- Control surface at the trailing edge of a drone's left wing. 100 a year.
- Datum: hinge line, swept 20° back towards the tip; x is the distance from the aircraft's centreline.
- Wing cut-out from x 630 to 1,155. The wing's trailing edge, 1 mm thick, runs 56 mm behind the hinge line inboard and 50 mm outboard.
- The wing is about 13 mm thick at the hinge line inboard.
- Hinges at x 655, 890 and 1,125: 3 mm round shanks, square to the hinge line, reaching 14 mm behind it.
- A spar face stands 3 mm ahead of the hinge line. The wing's skins end 0.8 mm ahead of that line, above and below.
- A control horn screws on from below at x 693: two 2.2 mm tapping screws, 10.5 mm inboard and 2.5 mm outboard of that place, 12 mm behind the hinge line.
- Moves ±25°. Air load 7 N; the servo can apply 1.2 N m.
- Outdoors, in sun and rain.

At 520 mm long and about 12 mm thick at its nose, the surface has to be light yet solid where hinges and horn bite. Powder-printed PA12 gives both in one piece, then takes paint.

The section is a plain wedge down to 1 mm. Its nose stands 3 mm behind the hinge line; at 25° its corner stays about 0.1 mm behind that line, clear of the spar and about 0.9 mm from the skins' edge. With the nose only 2.2 mm behind, the corner would swing about 0.6 mm ahead of the line and leave less than 0.2 mm, which paint and a printing error of 0.3 mm can use up, so that the surface would rub or jam.

Two cells with 0.9 mm walls hollow it. They stop at 72% of the chord, where little more than 2 mm of height would be left inside. The inboard end, where the horn screws on, stays solid.

The hinge holes are 3.2 mm wide and end 15 mm behind the hinge line. Because they run square to a swept line, they lean inboard, so the cells keep 10 mm away on that side and 4 mm on the other. Two 5 mm holes in each cell's nose let the powder out and face the spar. Left open they would also let rain in, and the cells have no drain; so aluminium foil tape closes them once the powder is out, and the paint goes over it.

CAD program (build123d, mm):

```python
"""Port (left) elevon, in the wing's axes: x outboard from the aircraft's centreline, y aft, z up from the chord plane.

The hinge line passes through x 630, y 273, z -0.6.
"""

import math
from functools import cache
from build123d import *

UP, DOWN = 1, -1
PILOT = {2.2: 1.7, 2.9: 2.3}
ROOT_X = 270
TIP_X = 1245
ROOT_LE, ROOT_TE, TIP_LE, TIP_TE = -261, 207, 317, 551
BLUNT, BLUNT_RAMP = 5, (115, 200)  # the trailing edge ends this far short of the aerofoil's point, 1 thick; the trim grows to that between these x, inboard of the wing
FOIL_TOP, FOIL_BOTTOM = (0.15, 0.17, 0.11, 0.09), (0.12, 0.08, 0.11, 0.14)  # shape weights of a reflexed 10% aerofoil
ELEVON_IN, ELEVON_OUT, HINGE_Y, HINGE_Z, HINGE_SWEEP = 630, 1155, 273, -0.6, 20
HINGES, HORN_X = (655, 890, 1125), 693
ELEVON_END_GAP = 2.5
ELEVON_NOSE = 3  # behind the hinge line, so that the corners clear the wing's skins at 25 degrees
HORN_SCREWS = ((-10.5, 12), (2.5, 12))
HINGE_HOLE = 3.2


def wing_row(x):
    """The wing's section at x: x, nose y, tail y, 1 for a sharp tail, four shape weights above the chord plane, four below."""
    out = (abs(x) - ROOT_X) / (TIP_X - ROOT_X)
    nose, tail = ROOT_LE + out * (TIP_LE - ROOT_LE), ROOT_TE + out * (TIP_TE - ROOT_TE)
    return (x, nose, tail, 1, *(w * (tail - nose) for w in FOIL_TOP + FOIL_BOTTOM))


PANEL = (wing_row, lambda x, y: 0)


def outside(form, side, x, t):
    """A point of the outer surface; t runs from 0 at the nose to pi / 2 at the tail."""
    row = form[0](x)
    fall = max(math.cos(t), 0)
    u = 1 - fall ** (1 / row[3])
    a, b, c, d = row[4:8] if side == UP else row[8:12]
    weight = a * (1 - u) ** 3 + 3 * u * (1 - u) * (b * (1 - u) + c * u) + d * u**3
    y = row[1] + u * (row[2] - row[1])
    return Vector(x, y, form[1](x, y) + side * weight * math.sqrt(u) * fall)


def trailing_edge(form, x):
    """y of the trimmed trailing edge; all along the wing the trim is the full BLUNT."""
    return form[0](x)[2] - BLUNT * min((x - BLUNT_RAMP[0]) / (BLUNT_RAMP[1] - BLUNT_RAMP[0]), 1)


def normal(form, side, x, t):
    across = outside(form, side, x + 0.01, t) - outside(form, side, x - 0.01, t)
    along = outside(form, side, x, min(t + 1e-4, math.pi / 2)) - outside(form, side, x, max(t - 1e-4, 0))
    return across.cross(along).normalized() * side


def under(form, side, x, t, depth):
    """The point that lies depth inside the surface."""
    return outside(form, side, x, t) - normal(form, side, x, t) * depth


def chord_angle(form, x, y):
    _, nose, tail, sharp = form[0](x)[:4]
    return math.acos(min(max((tail - y) / (tail - nose), 0), 1) ** sharp)


@cache
def height(form, side, x, y, depth=0):
    """z of the surface that lies depth inside the skin, over the place x, y."""
    a, b = x, y
    for _ in range(4 if depth else 1):
        p = under(form, side, a, chord_angle(form, a, b), depth)
        a, b = a + x - p.X, b + y - p.Y
    return p.Z


def hinge_y(x, behind=0):
    return HINGE_Y + (x - ELEVON_IN) * math.tan(math.radians(HINGE_SWEEP)) + behind / math.cos(math.radians(HINGE_SWEEP))


def on_hinge(x):
    return Pos(x, hinge_y(x), HINGE_Z) * Rot(0, 0, HINGE_SWEEP)


AFT = Rot(-90, 0, 0)
LINK = on_hinge(HORN_X)


def bosses(places, d, z0, z1, on=Plane.XY, mode=Mode.ADD):
    with BuildSketch(on.offset(z0)) as rounds:
        with Locations(*places):
            Circle(d / 2)
    extrude(rounds.sketch, z1 - z0, dir=on.z_dir, mode=mode)


def holes(places, d, z0, z1, on=Plane.XY):
    bosses(places, d, z0, z1, on, Mode.SUBTRACT)


CENTRE = [(0, 0)]


def elevon_section(x, wall=0.0):
    nose, tail = hinge_y(x, ELEVON_NOSE), trailing_edge(PANEL, x)
    first = hinge_y(ELEVON_IN, ELEVON_NOSE)
    taper = (tail - nose) / (trailing_edge(PANEL, ELEVON_IN) - first)
    top, bottom = (side * 0.5 + taper * (height(PANEL, side, ELEVON_IN, first) - side * 0.5) for side in (UP, DOWN))
    shares = (0.03, 0.72) if wall else (0, 1)
    upper = [(x, nose + u * (tail - nose), top + u * (0.5 - top) - wall) for u in shares]
    lower = [(x, nose + u * (tail - nose), bottom + u * (-0.5 - bottom) + wall) for u in shares]
    return lower + upper[::-1]


def elevon_block(x0, x1, wall=0.0):
    """The solid between two sections; its sides are true planes, which holes and cells cut cleanly."""
    a, b = elevon_section(x0, wall), elevon_section(x1, wall)
    sides = [[a[k - 1], a[k], b[k], b[k - 1]] for k in range(4)]
    return Solid(Shell([Face(Wire.make_polygon(rim)) for rim in (a, b, *sides)]))


ELEVON_ENDS = (ELEVON_IN + ELEVON_END_GAP, ELEVON_OUT - ELEVON_END_GAP)


@cache
def make_port_elevon():
    cells = ((HORN_X + 8, HINGES[1] - 10), (HINGES[1] + 4, HINGES[2] - 10))
    with BuildPart() as elevon:
        add(elevon_block(*ELEVON_ENDS))
        for cell in cells:
            for x in (cell[0] + 12, cell[1] - 12):
                holes(CENTRE, 5, 0, 6, Plane(on_hinge(x) * AFT))  # powder escapes, taped over before painting
            add(elevon_block(*cell, 0.9), mode=Mode.SUBTRACT)
        for x in HINGES:
            holes(CENTRE, HINGE_HOLE, 0, 15, Plane(on_hinge(x) * AFT))
        holes(HORN_SCREWS, PILOT[2.2], -10, 3, Plane(LINK))
    return elevon.part


result = make_port_elevon()
```
